Design the fixed axle of a 100 mm caster wheel on an airport baggage cart; 12,000 are needed a year. It stands between two fork legs whose inner faces are 40 mm apart, and an M6 x 16 countersunk screw comes through each 5 mm leg on its centre line. Two 6001 ball bearings (12 x 28 x 8, inner ring 17.1 mm outside) run on it. The wheel holds their outer rings 12 mm apart, evenly about the middle, and a spacer fills the 6 mm from each inner ring to the leg. The worst blow, when the cart runs into a kerb, is 1.4 kN on the wheel. Water and floor cleaner reach it.

Length follows from the fork: 40 mm, so that the screws draw both legs onto the axle's ends. A collar in the middle, 12 mm long, keeps the inner rings exactly as far apart as the outer ones, so tightening doesn't load the balls sideways. At 15 mm it stays below the rings' 17.1 mm.

Each end is tapped M6, 13.5 mm deep, for the 11 mm of screw that reaches in. That makes the bearing seats the weak section. Half the blow acts 10 mm from the leg: 700 N × 10 mm on 159 mm³ is 44 MPa, which 303 stainless bears easily, and it needs no plating that would upset the fit.

The ends are turned, drilled and tapped, and both 12 mm seats are ground together so that they share one axis. A 0.5 mm chamfer leads the bearings on.

The part in build123d (millimetres):

```python
"""Axle."""

import math
from build123d import *

SIDES = (-1, 1)
BEARING_BORE = 12
BEARING_GAP = 12  # between the two bearings of a wheel
FORK_GAP = 40
TAP_DRILL = {4: 3.3, 5: 4.2, 6: 5, 8: 6.8}


def bends(corners):
    """Each corner with its radius and the directions in which the outline reaches and leaves it."""
    points = [Vector(c[0], c[1]) for c in corners]
    for k, (c, p) in enumerate(zip(corners, points)):
        yield p, (c[2] if len(c) > 2 else 0), (p - points[k - 1]).normalized(), (points[(k + 1) % len(points)] - p).normalized()


def outline(corners, z=0, on=Plane.XY):
    """A closed wire through corners (x, y) or (x, y, radius)."""
    runs = []
    for p, r, a, b in bends(corners):
        half = math.radians(a.get_angle(b)) / 2
        points = [p - a * r * math.tan(half), p + (b - a).normalized() * r * (1 / math.cos(half) - 1), p + b * r * math.tan(half)] if r else [p]
        runs.append([on.from_local_coords((q.X, q.Y, z)) for q in points])
    edges = []
    for run, following in zip(runs, [*runs[1:], runs[0]]):
        if len(run) == 3:
            edges.append(Edge.make_three_point_arc(*run))
        if (following[0] - run[-1]).length > 1e-6:
            edges.append(Edge.make_line(run[-1], following[0]))
    return Wire(edges)


def sketch(corners, z=0, on=Plane.XY):
    return Face(outline(corners, z, on))


def turned(corners):
    """A half section (r, z), revolved about z."""
    return Solid.revolve(sketch(corners, on=Plane.XZ), 360, Axis.Z)


def cut(shapes):
    add(shapes, mode=Mode.SUBTRACT)


def pointing(at, way):
    """The place of a screw that is driven along way."""
    return Plane(at, z_dir=-Vector(way)).location


def drilled(at, way, d, depth, **more):
    return {"at": tuple(Vector(at)), "along": tuple(Vector(way)), "d": d, "depth": depth, **more}


def tapped(at, way, size, thread):
    return drilled(at, way, TAP_DRILL[size], thread + round(0.55 * size, 1), tap=size, tap_depth=thread)


def drill(holes):
    """Cuts drilled, reamed, tapped and countersunk holes; a depth counts to the drill's tip."""
    tools = []
    for hole in holes:
        r = hole.get("ream", hole["d"]) / 2
        mouth = hole.get("tap", 2 * r) / 2
        wide = hole.get("countersink", 2 * mouth) / 2
        section = [(0, 0.3), (wide, 0.3), *([(wide, 0), (mouth, mouth - wide)] if wide > mouth else [])]
        if "tap" in hole:
            section += [(mouth, -hole["tap_depth"]), (r, -hole["tap_depth"])]
        tools.append(turned([*section, (r, 0.6 * r - hole["depth"]), (0, -hole["depth"])]).moved(pointing(hole["at"], hole["along"])))
    cut(tools)


AXLE_COLLAR_D, AXLE_THREAD = 15, 13.5

r, end, collar = BEARING_BORE / 2, FORK_GAP / 2, BEARING_GAP / 2
with BuildPart() as axle:
    half = [(0, end), (r - 0.5, end), (r, end - 0.5), (r, collar), (AXLE_COLLAR_D / 2, collar)]
    revolve(sketch([*half, *[(x, -z) for x, z in half[::-1]]], on=Plane.XZ), Axis.Z)
    drill([tapped((0, 0, s * end), (0, 0, -s), 6, AXLE_THREAD) for s in SIDES])

result = axle.part
```
